- Cross wall of a vehicle frame, one at the front of the battery bay and one at the rear of the electrics bay; 40 a year.
- Datum: centre line x 0, floor level z 0.
- Space to close: floor top z 31.35, side walls at x ±418.65, deck underside z 326.65, with 9.5 mm bends in the upper corners.
- Both places: shafts at x ±308, z 95.4, whose 42 mm couplings must pass; cable runs 64 mm wide on the floor at x ±226.
- Front: five M8 roller studs, 21 mm long with 9.2 mm lock nuts, at z 110.5, x -185 to 375 in steps of 140. They carry half of a 150 kg battery.
- Front: 30 mm cable grommet at (372, 230); door switch, M4 at (398, 189) and (398, 209); latch catch, M8 at (408, 88); sounder on M4 at (±52.5, 287.5).
- Rear: 120 mm fan at (0, 235), M4 on a 105 mm square; earthing strap, M6 at (140, 60).

The two places need different holes, but none of them collide. I therefore put both sets in one plate: a few idle holes cost less trouble than two part numbers that look alike in the welding fixture.

It is flat S235, laser-cut, 9.53 mm thick. That gives the M8 latch catch more than one diameter of thread. It also leaves 21 − 9.5 = 11.5 mm of each roller stud for its 9.2 mm lock nut. The battery itself is a light load, about 150 N a roller at home and 740 N on the last one as it rolls out.

The shaft holes are 50 mm, so the 42 mm couplings pass with 4 mm all round and a shaft can be drawn out whole. The cable runs go through arches 68 wide and 60 high, open to the floor, so that a bundle can lie flat and still climb. The upper corners have a radius of 10.5 mm to clear the 9.5 mm bends. The fan blows through a 114 mm hole.

The model, in CadQuery:

```python
"""Bulkhead."""

import cadquery as cq

SHEET = 3.04
SHELL_T = 6.35
BULK_T = 9.53
HEAVY = 19.05
HALF_W = 425
BOTTOM = 25
DECK = 333
SHELL_R = 9.5
POST_X = 348
WALL_X, UNDER_DECK, FLOOR = HALF_W - SHELL_T, DECK - SHELL_T, BOTTOM + SHELL_T
CABLE_HOLE = 30
SIDE_CABLE_HOLE = (372, 230)
SHAFT_HOLE = 50
ARCH = (68, 60, 8)  # width, height and corner of the ducts' openings
LATCH = (-1041, 88)
LATCH_GRIP = 18
KEEPER = (HALF_W - SHEET - LATCH_GRIP + 4, LATCH[1])
HATCH_SWITCH, SWITCH_HOLES = (-1056, 199), [(0, -10), (0, 10)]
WORM_OFFSET = 40
BOX = 90
JACK_Z = FLOOR + HEAVY
SHAFT_Z, LINE_X = JACK_Z + BOX / 2, POST_X - WORM_OFFSET
TRAY_Z = 120
ROLLER_D = 19
ROLLER_HOLE = 8.1
ROLLERS = [(-185 + k * 140, TRAY_Z - ROLLER_D / 2) for k in range(5)]
FAN_Z, FAN_HOLE, FAN_HOLES = 235, 114, [(x, z) for x in (-52.5, 52.5) for z in (-52.5, 52.5)]
STRAP_AT = (140, 60)
DUCT_X = 226


def around(centres, pattern):
    return [(cx + x, cy + y) for cx, cy in centres for x, y in pattern]


def bulkhead():
    width, height, corner = ARCH
    return (
        cq.Workplane("XZ")
        .center(0, (FLOOR + UNDER_DECK) / 2)
        .rect(2 * WALL_X, UNDER_DECK - FLOOR)
        .extrude(-BULK_T)
        .edges("|Y")
        .edges(">Z")
        .fillet(SHELL_R + 1)
        .cut(
            cq.Workplane("XZ")
            .pushPoints([(-DUCT_X, FLOOR + height / 2), (DUCT_X, FLOOR + height / 2)])
            .rect(width, height)
            .extrude(-BULK_T)
            .edges("|Y")
            .edges(">Z")
            .fillet(corner)
        )
        .copyWorkplane(cq.Workplane("XZ"))
        .pushPoints([(-LINE_X, SHAFT_Z), (LINE_X, SHAFT_Z)])
        .circle(SHAFT_HOLE / 2)
        .cutBlind(-BULK_T)
        .pushPoints([(0, FAN_Z)])
        .circle(FAN_HOLE / 2)
        .cutBlind(-BULK_T)
        .pushPoints(ROLLERS)
        .circle(ROLLER_HOLE / 2)
        .cutBlind(-BULK_T)
    )


result = (
    bulkhead()
    .pushPoints([SIDE_CABLE_HOLE])
    .circle(CABLE_HOLE / 2)
    .cutBlind(-BULK_T)
    .pushPoints(around([(0, FAN_Z)], FAN_HOLES) + around([(HALF_W - 27, HATCH_SWITCH[1])], SWITCH_HOLES))
    .circle(4 / 2)
    .cutBlind(-BULK_T)
    .pushPoints([STRAP_AT])
    .circle(6 / 2)
    .cutBlind(-BULK_T)
    .pushPoints([KEEPER])
    .circle(8 / 2)
    .cutBlind(-BULK_T)
)
```
